The hand tiller of a driverless stacker pitches between two steel ears whose inner faces are 92.4 mm apart. Something fixed to the ears must end its travel, once upright and once lowered. The arm is a box 90 mm wide and 50 mm deep with 3 mm walls and outer corners of 8 mm radius, and it should be met 28 mm above its pivot. A person may pull or push 400 N at the grips, 775 mm above the pivot, which makes 11 kN at the stop. At the upright end a rubber buffer, 70 × 16 × 5 mm, is glued on to soften the landing. Two go into each truck, 300 a year.

A plain bar across the gap does the job: S355 flat, 16 × 12 mm, sawn to 92.4 mm and welded to both ears. There is nothing to machine.

At the lowered end the arm's side walls press on the bar some 9 mm from the ears, so it bends little: 5,500 × 9.2 / (16 × 12² / 6) = 132 MPa.

The upright end is harder, because the buffer spreads the load over the middle 70 mm. With both ends welded, the moment at the ears is 11,000 × 92.4 / 8 × 0.81 = 103 N·m. Over 16 × 12² / 6 = 384 mm³ that gives about 270 MPa against 355. It holds, but only with full welds all round.

The 16 mm height matches the buffer, so the rubber is backed over its whole face. Both ends use the same bar.

CAD program (build123d, mm):

```python
"""Tiller stop."""

from functools import cache
from math import acos, sin, tan
from build123d import *

Z = Vector(0, 0, 1)
EAR_X = 46.2
ARM_STOP_T = 12
ARM_STOP_H = 16


def outline(points):
    """The face inside the points; a third number rounds that corner."""
    corners = []
    for k, p in enumerate(points):
        here = Vector(*p[:2])
        a, b = ((Vector(*points[j % len(points)][:2]) - here).normalized() for j in (k - 1, k + 1))
        if len(p) == 3 and p[2]:
            half = acos(a.dot(b)) / 2
            corners.append((here + a * (p[2] / tan(half)), here + (a + b).normalized() * (p[2] / sin(half) - p[2]), here + b * (p[2] / tan(half))))
        else:
            corners.append((here,))
    edges = []
    for corner, following in zip(corners, corners[1:] + corners[:1]):
        if len(corner) == 3:
            edges.append(Edge.make_three_point_arc(*corner))
        if (corner[-1] - following[0]).length > 1e-6:
            edges.append(Edge.make_line(corner[-1], following[0]))
    face = Face(Wire(edges))
    return face if face.normal_at().Z > 0 else -face


def oblong(x0, x1, y0, y1, r=0):
    return outline([(x0, y0, r), (x1, y0, r), (x1, y1, r), (x0, y1, r)])


def block(x0, x1, y0, y1, z0, z1, r=0, mode=Mode.ADD):
    """A block whose edges along z are rounded by r."""
    extrude(Pos(0, 0, z0) * oblong(x0, x1, y0, y1, r), z1 - z0, dir=Z, mode=mode)


@cache
def make_tiller_stop():
    """Welded between the ears."""
    with BuildPart() as part:
        block(-EAR_X, EAR_X, -ARM_STOP_T / 2, ARM_STOP_T / 2, -ARM_STOP_H / 2, ARM_STOP_H / 2)
    return part.part


result = make_tiller_stop()
```
